Design the top deck of a drone's centre frame. It lies on 40 mm high guide blocks along the four diagonals, with a matching deck below. In a hard landing each diagonal is pushed inwards with up to 10 kN.

Positions from the centre, in mm. On each diagonal, as radius and offset:
- M3 guide screws: 36.5, 156.5 and 179.5, ±16
- 4 mm dowels: 28, 164 and 172, ±16
- Speed controller, M3 into braces from the lower deck: 108, ±22

As x, y:
- M4 hanger screws: ±75, ±140
- Board standoffs, M3: ±45, ±89 and ±151
- Shelf posts, M3: ±55, 0 and 0, ±77
- Main switch, M3: 113, ±35
- Fuse, M3: 113, -48 and -64

Motor leads rise through a grommet for a 38 mm hole at the centre. A hex key must pass at radius 191 on each diagonal. The shell leaves 343 x 377, corners 78. We need 100 a year.

The plate is in compression, so it must not buckle, and it has to reach many scattered screws at low mass. I laser-cut it from 2 mm 6061-T6 and anodise it. Sheet takes clinch nuts and standoffs, and a new outline needs no tool.

Four whole beams, 52 mm wide, follow the diagonals. At a pair of screw holes 45 x 2 mm is left, so 10 kN gives 111 MPa against a yield of 276. The centre hole's rim sees about twice the full beam's 96 MPa, which is to be tested. The beams end at radius 185, which leaves the hex key's path at 191 open.

Aprons in front and behind carry the boards and hangers. Windows lighten them, and the strips between stay short. At +x a 10 mm tie carries switch and fuse, and haunches shorten its free length. The -x side stays open.

Dowel holes are 3.98 mm, reamed together with the guides, so that the dowels take the push.

The model, in CadQuery:

```python
"""Upper plate. In compression: four whole beams, aprons in front and behind, and a tie for the main switch; haunches keep the strips short.
A hex key passes at radius 191 on each diagonal, just past the beam's end."""

import math
import cadquery as cq

ARM_ANGLES = (225, 135, 45, 315)  # front right, rear right, rear left, front left
PLATE_T = 2
PLATE_X = 118
PLATE_Y = 158
BEAM_W = 52
TIE_W = 10
HANGER_X = 75
HANGER_Y = 140
WEB_AT = (HANGER_Y + HANGER_X) / math.sqrt(2)
GUIDE_SCREW_Y = 16
INNER_SCREW_X = (4.5,)
INNER_PIN_X = (-4,)
OUTER_L, OUTER_SCREW_X, OUTER_PIN_X = 30, (-11.5, 11.5), (-4, 4)
INNER_AT, OUTER_AT = 32, WEB_AT + (PLATE_T + OUTER_L) / 2
BEAM_END = OUTER_AT + OUTER_L / 2 + 2
FRAME_PIN_PRESS = 3.98
WIRE_WELL_D = 38
ESC_AT = 108
ESC_SCREW_Y = 22
BOARD_AT = 120
BOARD_HOLES = (90, 62)
SWITCH_AT = PLATE_X - TIE_W / 2
SWITCH_SCREW_Y = 35
FEED_FUSE_AT = (SWITCH_AT, -56)
FEED_FUSE_SCREWS = 16
POST_AT = ((55, 0), (0, 77), (-55, 0), (0, -77))
M3_CLEAR = 3.4
M4_CLEAR = 4.5
CLINCH_HOLE = 4.2


def corners(x, y):
    return [(x, y), (-x, y), (-x, -y), (x, -y)]


def turned(x, y, degrees):
    c, s = math.cos(math.radians(degrees)), math.sin(math.radians(degrees))
    return (x * c - y * s, x * s + y * c)


def on_arms(points):
    return [turned(x, y, a) for a in ARM_ANGLES for x, y in points]


def guide_holes(rows, radius=0):
    return [(radius + x, s * GUIDE_SCREW_Y) for x in rows for s in (1, -1)]


HANGERS = corners(HANGER_X, HANGER_Y)
GUIDE_SCREWS = on_arms([*guide_holes(INNER_SCREW_X, INNER_AT), *guide_holes(OUTER_SCREW_X, OUTER_AT)])
FRAME_PINS = on_arms([*guide_holes(INNER_PIN_X, INNER_AT), *guide_holes(OUTER_PIN_X, OUTER_AT)])
FEED_FUSE_PAIR = [(0, s * FEED_FUSE_SCREWS / 2) for s in (1, -1)]
FEED_FUSE_HOLES = [(FEED_FUSE_AT[0] + x, FEED_FUSE_AT[1] + y) for x, y in FEED_FUSE_PAIR]
SWITCH_SCREWS = [(SWITCH_AT, s * SWITCH_SCREW_Y) for s in (1, -1)]
ESC_SCREWS = on_arms([(ESC_AT, s * ESC_SCREW_Y) for s in (1, -1)])
STANDOFFS = [(x, y + s * BOARD_AT) for s in (1, -1) for x, y in corners(BOARD_HOLES[0] / 2, BOARD_HOLES[1] / 2)]
BEAM_EDGE = BEAM_W / 2 * math.sqrt(2)  # where a beam's edge crosses the axes
SIDE_FROM = 63
TIE_HAUNCH = 27
APRON_WINDOWS = (((37, 86), (37, 98), (62, 104), (62, 114), (30, 143)), ((6, 46), (29, 69)))  # the corners of their right halves

tie = PLATE_X - TIE_W
plate = cq.Workplane("XY").rect(2 * PLATE_X, 2 * PLATE_Y).extrude(PLATE_T)
for angle in (45, -45):
    beam = cq.Workplane("XY").rect(2 * BEAM_END, BEAM_W).extrude(PLATE_T)
    plate = plate.union(beam.rotate((0, 0, 0), (0, 0, 1), angle))

for side in (((tie - TIE_HAUNCH, tie - TIE_HAUNCH - BEAM_EDGE), (tie, tie - 2 * TIE_HAUNCH - BEAM_EDGE)), ((-PLATE_X, PLATE_X - BEAM_EDGE),)):
    half = [(math.copysign(SIDE_FROM, side[0][0]), SIDE_FROM - BEAM_EDGE), *side]
    window = cq.Workplane("XY").polyline([*half, *[(x, -y) for x, y in half[::-1]]]).close().extrude(PLATE_T)
    plate = plate.cut(window)

for half in APRON_WINDOWS:
    window = cq.Workplane("XY").polyline([*half, *[(-x, y) for x, y in half[::-1]]]).close().extrude(PLATE_T)
    plate = plate.cut(window).cut(window.rotate((0, 0, 0), (0, 0, 1), 180))

plate = plate.edges("|Z").fillet(4)
plate = plate.faces(">Z").workplane(origin=(0, 0, 0)).hole(WIRE_WELL_D)
for places, d in (([*GUIDE_SCREWS, *ESC_SCREWS, *POST_AT, *FEED_FUSE_HOLES], M3_CLEAR), (FRAME_PINS, FRAME_PIN_PRESS), (HANGERS, M4_CLEAR), (SWITCH_SCREWS + STANDOFFS, CLINCH_HOLE)):
    plate = plate.faces(">Z").workplane(origin=(0, 0, 0)).pushPoints(places).hole(d)

result = plate
```
